- Closes the motor end of a gearbox and carries its input bearing and seal. z = 0 is the ring gear's end face, + towards the motor.
- Ring gear: 80 mm outside; seat bore 70 mm for 10.4 mm, then 69.3 mm, to a shoulder at z −14.3.
- Four radial M6 screws at 0/90/180/270°, z −6.75, tips at radius 27.6, 5.5 kN each.
- O-ring 66 × 1.5 between screws and grease.
- Bearing 25 × 47 × 12 at z −8 to 4, outer ring 40 mm inside; DIN 472 circlip behind it; lip seal 30 × 47 × 7 at z 6 to 13.
- A 33 mm circlip turns ahead of the bearing; a 60 mm carrier reaches z −11.6.
- Motor adapter: face at z 16, register 51.97 mm by 2.5 long, four M5 on a 60 mm circle at 0/90/180/270°, entering 10 mm.
- Torque 8.5 N m at most. Keep it light. 2,000 a year.

Only 8.5 N m passes through this cover. Four screws at 5.5 kN hold 4 × 5,500 × 0.1 × 35 mm = 77 N m by friction, so the spigot can slide into the ring with 0.03 mm of play and needs no press.

It is turned from 6061-T6 bar, drilled, tapped and anodised. The radial M6 holes are 10.5 mm deep and end 1 mm short of the bearing bore, so they are drilled short and finished flat with a 5 mm end mill: at full depth the 1.5 mm point of a common 118° drill would break through. One 46.98 mm bore takes bearing, circlip and seal in a row from the motor side. It ends at a lip of 42 mm bore, which stops the outer ring and lets the turning circlip through.

The spigot is 14 mm long. A recess of 63 mm, 3 mm deep, makes room for the carrier. The O-ring groove sits beyond the screws, on the part stepped down to 69.1 mm. At the back a 52 mm recess, 3 deep, centres the adapter, and the M5 threads run 12 mm deep.

The part in FreeCAD (millimetres):

```python
"""Rear cover. z = 0 is the face that meets the ring gear."""

import math

import FreeCAD as App
import Part
from FreeCAD import Vector

EDGE = 0.2  # broken edges at the seams
BREAK = 0.3  # small chamfers
LEAD = 0.5  # lead-in of bores and spigots
SLIP = 0.03  # play of a register, off the spigot
BORE_PRESS = 0.02
BODY_D = 80  # neck, ring gear and rear cover
FLANGE_T = 10
NECK_L, RING_L, REAR_L = 4, 63, 16
FLANGE_AT = 40
RING_AT = FLANGE_AT + FLANGE_T + NECK_L
REAR_AT = RING_AT + RING_L
SPIGOT_D, SPIGOT_LAND, SPIGOT_L = 70, 10.2, 14
REAR_SPIGOT_D = SPIGOT_D - SLIP
SPIGOT_NOSE_D = 69.1
RECESS_D = 63
REAR_FLOOR = 11
O_GROOVE_D, O_GROOVE_W, O_GROOVE_FROM = 67, 2, 11  # 23% squeeze, 77% fill
SCREW_ROW = 6.75  # from each end of the ring gear
SCREW_COUNT = 4
SCREW_D = 6
SCREW_PITCH = 1
SCREW_HOLE = 6.4
SCREW_RELIEF, SCREW_TAP_DEEP, SCREW_DRILL_DEEP = 0.7, 9, 10.5  # in the spigots
BEARING_D = 47
BEARING_W = 12
BORE_CLIP_T, BORE_CLIP_GROOVE, BORE_CLIP_SLOT = 1.75, 49.5, 1.85
SEAT_D = BEARING_D - BORE_PRESS
HUB_AT = REAR_AT - REAR_FLOOR
HUB_NOSE, LIP_BORE = 3, 42  # ahead of the bearing: the hub's nose and the rear cover's lip
INPUT_BEARING_AT = HUB_AT + HUB_NOSE
REAR_CLIP_SLOT_AT = INPUT_BEARING_AT + BEARING_W + BORE_CLIP_T - BORE_CLIP_SLOT
M5_D = 5
M5_PITCH = 0.8
M5_TAP_DEEP, M5_DRILL_DEEP = 12, 15
REGISTER_D = 52
REGISTER_DEEP = 3
ADAPTER_CIRCLE = 60
ORIGIN, X, Y, Z = Vector(0, 0, 0), Vector(1, 0, 0), Vector(0, 1, 0), Vector(0, 0, 1)


def chamfered(corners):
    """Corners (diameter, z) of a turned outline; a third number cuts that corner off by so much."""
    points = []
    for k, (d, z, *size) in enumerate(corners):
        for d1, z1, *_ in (corners[k - 1], corners[(k + 1) % len(corners)]) if size else ():
            share = size[0] / math.hypot((d1 - d) / 2, z1 - z)
            points.append((d + (d1 - d) * share, z + (z1 - z) * share))
        if not size:
            points.append((d, z))
    return points


def half_section(*corners):
    """The face that is revolved into a turned piece."""
    points = [Vector(d / 2, 0, z) for d, z in chamfered(corners)]
    return Part.Face(Part.makePolygon(points + points[:1]))


def band(d0, d1, z, width):
    """The half section of a groove."""
    return half_section((d0, z), (d1, z), (d1, z + width), (d0, z + width))


def around(count, radius, z):
    """Places evenly spaced round the axis, whose z looks outward."""
    outward = App.Placement(Vector(radius, 0, z), App.Rotation(Y, 90))
    return [App.Placement(ORIGIN, App.Rotation(Z, 360 * k / count)) * outward for k in range(count)]


def spigot_corners(d, joint, way):
    """A cover's spigot, from its end to the face at z = joint that meets the ring gear."""
    return [(SPIGOT_NOSE_D, joint + way * SPIGOT_L, BREAK), (SPIGOT_NOSE_D, joint + way * (SPIGOT_LAND + LEAD)),
            (d, joint + way * SPIGOT_LAND), (d, joint)]


def stepped_hole(*steps):
    """A hole from z = 0 down, as (diameter, depth) of each step."""
    first, *others = [Part.makeCylinder(d / 2, deep, ORIGIN, -Z) for d, deep in steps]
    return first.multiFuse(others).removeSplitter()


lip, register = HUB_NOSE - REAR_FLOOR, REAR_L - REGISTER_DEEP
cover = half_section((LIP_BORE, -REAR_FLOOR, LEAD), (RECESS_D, -REAR_FLOOR), (RECESS_D, -SPIGOT_L, BREAK), *spigot_corners(REAR_SPIGOT_D, 0, -1),
                     (BODY_D, 0, EDGE), (BODY_D, REAR_L, EDGE), (REGISTER_D, REAR_L, LEAD), (REGISTER_D, register), (SEAT_D, register, LEAD),
                     (SEAT_D, lip), (LIP_BORE, lip)).revolve(ORIGIN, Z, 360)
cover = cover.cut(Part.makeCylinder(BORE_CLIP_GROOVE / 2, BORE_CLIP_SLOT, Vector(0, 0, REAR_CLIP_SLOT_AT - REAR_AT)))
cover = cover.cut(band(O_GROOVE_D, SPIGOT_D, -O_GROOVE_FROM - O_GROOVE_W, O_GROOVE_W).revolve(ORIGIN, Z, 360))

screw_hole = stepped_hole((SCREW_HOLE, SCREW_RELIEF), (SCREW_D, SCREW_TAP_DEEP), (SCREW_D - SCREW_PITCH, SCREW_DRILL_DEEP))
for place in around(SCREW_COUNT, SPIGOT_D / 2, -SCREW_ROW):
    cover = cover.cut(screw_hole.transformed(place.toMatrix()))

m5_hole = stepped_hole((M5_D, M5_TAP_DEEP), (M5_D - M5_PITCH, M5_DRILL_DEEP))
for way in (X, Y, -X, -Y):
    cover = cover.cut(m5_hole.translated(way * (ADAPTER_CIRCLE / 2) + Z * REAR_L))

result = cover.removeSplitter()
Part.show(result)
```
